This is the left side of a flapping drone's body, 20 mm from its twin; ten are needed a year. From the crankshaft's axis (y aft, z up, mm) it holds a 14 mm crank bearing at (0, 0) and an 8 mm gearbox bearing at (-32, 0), and a turning 28 mm motor stands out through it at (-53, 0). Spacers with 3.48 mm spigots stand at (35, -28), (38, 17.5), (-59, -20), (-22.5, 25), (-35, -28) and (-75, 6). M2.5 screws hold the wing hinge's supports at y = -21.1, 0 and 21.1, z = 41, and M2 bolts hold the tail boom's blocks at y = 38 and 96, z = ±9. Cable ties hold the tail's and the receiver's leads against its inner face, round bars at (15.5, 22.8) and (27, 0). The wing roots swing through its plane at 7 to 17.3 mm either side of y = 0, above z = 35. The wing drive pulls 275 N between crank bearing and hinge. Every gram counts.

The plate has to keep two bearings in line with its twin and carry 275 N up to the hinge, at little mass. I rout it from 1.5 mm 7075 and ream the bearing seats to 14.02 and 8.02 mm and the spigot holes to 3.5, so the spacers locate the pair.

Two notches, 15 mm wide and open at the top, let the wing roots through with 0.7 mm to spare at their outer side. Their floor at z = 26 lies 9 mm under the lowest root. Between them stands a 6 mm finger for the middle support. If it took the whole 275 N alone, the section beside its 2.7 mm hole would be 3.3 x 1.5 mm less four 0.3 mm chamfers, 4.77 mm2, at 58 MPa.

The motor gets a 30 mm opening, 1 mm clear all round. Eight windows take out metal between the bearings, spacers and bolts and leave bars that join them. Sharp edges on the two bars that carry the leads would chafe the insulation, so the router chamfers the outline and the windows 0.3 mm on both faces. The bearing seats and spigot holes get no chamfer and keep their full 1.5 mm.

The model, in CadQuery:

```python
"""Left plate, drawn flat on its inner face: X runs aft (the brief's y), Y up (its z)."""

import math

import cadquery as cq

PLATE = 1.5
EDGE_BREAK = 0.3                                # chamfer on both faces, so that the bars don't chafe the leads tied to them
M2_HOLE = 2.2
M25_HOLE = 2.7
SPIGOT_HOLE = 3.5
REAR_FOOT, FRONT_FOOT = (35, -28), (-35, -28)
TRAY_EYES = [(-22.5, 25), (-75, 6)]
BODY_SPACERS = [REAR_FOOT, (38, 17.5), (-59, -20), TRAY_EYES[0]]
NECK_SPACERS = [FRONT_FOOT, TRAY_EYES[1]]
INSERT_Y = (38, 96)
INSERT_BOLT_Z = 9
SIDE_OUTLINE = [(100, 13, 3), (100, -13, 3), (80, -11, 60), (56, -16, 40), (35.5, -34, 4), (22, -16, 25), (0, -9, 25), (-21, -16, 25),
                (-33, -33, 4), (-60, -27, 35), (-79, -2, 25), (-78, 34, 4), (-50, 44, 70), (-18, 48, 1.5), (-18, 26, 2), (-3, 26, 2),
                (-3, 47, 1.5), (3, 47, 1.5), (3, 26, 2), (18, 26, 2), (18, 47, 1.5), (26, 47, 3), (42, 27, 40), (60, 16, 50), (80, 11, 60)]
SIDE_WINDOWS = [[(41.5, 21, 1.5), (59, 11.5, 40), (79, 7, 60), (92, 7.5, 1.5), (92, -7.5, 1.5), (79, -7, 60), (55, -12, 40), (41.5, -22.5, 1.5)],
                [(24, 27, 1.5), (35.5, 27, 1.5), (24, 42, 1.2)],
                [(34.5, 2, 1.5), (34.5, 20.5, 2), (14, 21.5, 6), (9.7, 2, 1.5)],
                [(34.5, -2, 1.5), (10, -2, 1.2), (9.5, -6.5, 1.2), (24, -12, 20), (34.5, -25, 1.5)],
                [(-9, 5, 1.5), (-14, 21.5, 5), (-30, 19.5, 4), (-37, 13, 2), (-29, 6, 2)],
                [(-10, 1.5, 2), (-25.5, 2.5, 2), (-25.5, -11.5, 1.5), (-10, -5, 2)],
                [(-30, -7, 1.5), (-35, -7, 1.5), (-41, -15, 8), (-52, -20, 1.2), (-51, -24, 1.5), (-38, -24, 2), (-30, -18, 3)],
                [(-24, 43, 2), (-50, 39.5, 60), (-70, 32, 2), (-71, 13, 1.5), (-55, 21.5, 20), (-40, 20, 10), (-27, 24, 2), (-24, 31, 3)]]
WEB_HOLE = (0, 16, 10)                          # y, z, diameter
FINE, COARSE = 0.5, 0.8                         # modules of the first and second stage
MOTOR_TEETH, MIDDLE_TEETH, PINION_TEETH, MAIN_TEETH = 12, 72, 10, 70 # 6:1 and 7:1
MIDDLE_Y = -COARSE * (PINION_TEETH + MAIN_TEETH) / 2
MOTOR_Y = MIDDLE_Y - FINE * (MOTOR_TEETH + MIDDLE_TEETH) / 2
MOTOR_OPENING = 30
CRANK_BEARING = dict(bore=7, ring=8.8, outside=14, wide=5, flange=16, lip=1.1)        # F687ZZ, 510 N static
MIDDLE_BEARING = dict(bore=4, ring=5.8, outside=8, wide=3, flange=9.2, lip=0.6)       # MF84ZZ, 140 N static
HINGE_BEARING = dict(bore=4, ring=5.8, outside=10, wide=4, flange=11.6, lip=0.8)      # MF104ZZ, 270 N static
SEAT_PLAY = 0.02
ARM, CENTRE_SUPPORT, END_SUPPORT = 4, 12, 5     # along the hinge pin
BUSH_NOSE = 1
BUSH_COLLAR = 0.5
BUSH_PITCH = BUSH_NOSE + ARM + HINGE_BEARING["lip"] + BUSH_COLLAR
SUPPORT_SCREW_Z = 41
END_SUPPORT_Y = CENTRE_SUPPORT / 2 + 2 * BUSH_PITCH + END_SUPPORT / 2


def rounded(corners):
    """A flat outline through (u, v, corner radius)."""
    points = [cq.Vector(u, v) for u, v, _ in corners]
    arcs = []
    for i, (_, _, radius) in enumerate(corners):
        corner = points[i]
        back = (points[i - 1] - corner).normalized()
        ahead = (points[(i + 1) % len(points)] - corner).normalized()
        half = back.getAngle(ahead) / 2
        reach = radius / math.tan(half)
        middle = corner + (back + ahead).normalized() * (radius / math.sin(half) - radius)
        arcs.append((corner + back * reach, middle, corner + ahead * reach))

    outline = cq.Workplane("XY").moveTo(arcs[-1][2].x, arcs[-1][2].y)
    for start, middle, end in arcs:
        outline = outline.lineTo(start.x, start.y).threePointArc((middle.x, middle.y), (end.x, end.y))
    return outline.close()


SUPPORT_SCREWS = [(y, SUPPORT_SCREW_Z) for y in (-END_SUPPORT_Y, 0, END_SUPPORT_Y)]
INSERT_BOLTS = [(y, z) for y in INSERT_Y for z in (INSERT_BOLT_Z, -INSERT_BOLT_Z)]
BEARING_SEATS = [(0, CRANK_BEARING["outside"] + SEAT_PLAY), (MIDDLE_Y, MIDDLE_BEARING["outside"] + SEAT_PLAY)]

plate = rounded(SIDE_OUTLINE).extrude(PLATE)
for window in SIDE_WINDOWS:
    plate = plate.cut(rounded(window).extrude(PLATE))
plate = plate.faces("|Z").edges().chamfer(EDGE_BREAK)       # before the holes, which keep their full length

for y, d in BEARING_SEATS:
    plate = plate.pushPoints([(y, 0)]).circle(d / 2).cutBlind(PLATE)
plate = (
    plate
    .pushPoints([WEB_HOLE[:2]]).circle(WEB_HOLE[2] / 2).cutBlind(PLATE)
    .pushPoints(BODY_SPACERS + NECK_SPACERS).circle(SPIGOT_HOLE / 2).cutBlind(PLATE)
    .pushPoints(SUPPORT_SCREWS).circle(M25_HOLE / 2).cutBlind(PLATE)
    .pushPoints(INSERT_BOLTS).circle(M2_HOLE / 2).cutBlind(PLATE)
    .pushPoints([(MOTOR_Y, 0)]).circle(MOTOR_OPENING / 2).cutBlind(PLATE)
)

result = plate
```
